Each finger of an artificial hand is moved by a small screw drive, and this part holds the drive together. Lengths are along its axis from the thrust bearing's seat, positive toward the finger. Behind the seat lie a 5 × 10 × 4 mm ball thrust bearing, the screw's 8.6 × 1.2 mm collar and a floating bush, 9.96 mm across and 1.3 mm long, with 0.2 mm of end play. Then comes the gearmotor, 13 mm across, whose nose reaches from -10.7 to -6.7 mm: an M11 × 0.5 thread as far as -8.5 mm, then plain and 9.9 mm across. In front, a fork begins at 4.7 mm with an M10 × 0.75 thread 5.7 mm deep. A 7 mm rod slides in and out through the middle, and a spring 8.8 mm wide with 0.53 mm wire stands on the front end. Gripping pushes the bearing forward with 400 N; opening pulls back with 170 N. The channel round it is 13.1 mm wide. Make 800 a year.

Bearing, bush and motor must share one axis, so all their bores are turned from the motor's end in one chucking. I use 7075-T6 bar: light, and strong in thin walls.

The body is 13 mm across, like the motor. A 10 mm bore holds bearing and bush, and behind it an M11 thread, 3 mm long, takes the motor's nose, which shuts everything in. In front an M10 spigot, 4.5 mm long, screws into the fork until the body's shoulder meets it.

In a grip the 400 N goes from the bearing's seat through 4.7 mm of solid wall to that shoulder, so the thread isn't loaded. Only opening loads it. At the thread relief, 8.9 mm outside and 7.2 mm inside, 170 N over 21 mm² is 8 MPa.

The 7.2 mm bore clears the rod, and the spigot's end face is left wide enough to seat the spring.

The model, in OpenSCAD:

```openscad
// Drive housing.

$fn = 96;

NOSE_CORE = 10.5;
DRIVE_D = 13;
COLLAR_TO = 4.7;
SPIGOT_D = 10;
SPIGOT_TO = 9.2;
SPIGOT_RELIEF = [8.9, 1.2];  // diameter, width
HOUSING_BORE = 7.2;
THRUST = [5, 10, 4];  // bore, outside, width
SCREW_COLLAR = [8.6, 1.2];  // diameter, width
SCREW_BUSH = [6, 9.96, 1.3];  // bore, outside, width
END_PLAY = 0.2;
NOSE_D = 11;
NOSE_L = 4;
NOSE_THREAD = 2.2;
MOTOR_Z = -THRUST[2] - SCREW_COLLAR[1] - END_PLAY - SCREW_BUSH[2];
HOUSING_END = MOTOR_Z - NOSE_L;

// A profile of [diameter, z], revolved about z.
module turned(points) {
    rotate_extrude()
        polygon([for (p = points) [p[0] / 2, p[1]]]);
}

HOUSING_BODY = [[DRIVE_D, COLLAR_TO], [DRIVE_D, HOUSING_END]];
HOUSING_TAP = NOSE_THREAD + 0.8;
HOUSING_INSIDE = [
    [NOSE_D, HOUSING_END],
    [NOSE_D, HOUSING_END + HOUSING_TAP],
    [NOSE_CORE, HOUSING_END + HOUSING_TAP],
    [NOSE_CORE, MOTOR_Z - 0.2],
    [THRUST[1], MOTOR_Z + 0.05],
    [THRUST[1], 0]
];
SPIGOT = [
    [SPIGOT_D - 1, SPIGOT_TO],
    [SPIGOT_D, SPIGOT_TO - 0.5],
    [SPIGOT_D, COLLAR_TO + SPIGOT_RELIEF[1]],
    [SPIGOT_RELIEF[0], COLLAR_TO + SPIGOT_RELIEF[1]],
    [SPIGOT_RELIEF[0], COLLAR_TO]
];
SPIGOT_BORE = [
    [HOUSING_BORE, 0],
    [HOUSING_BORE, SPIGOT_TO - 0.3],
    [HOUSING_BORE + 0.6, SPIGOT_TO]
];

turned(concat(SPIGOT, HOUSING_BODY, HOUSING_INSIDE, SPIGOT_BORE));
```
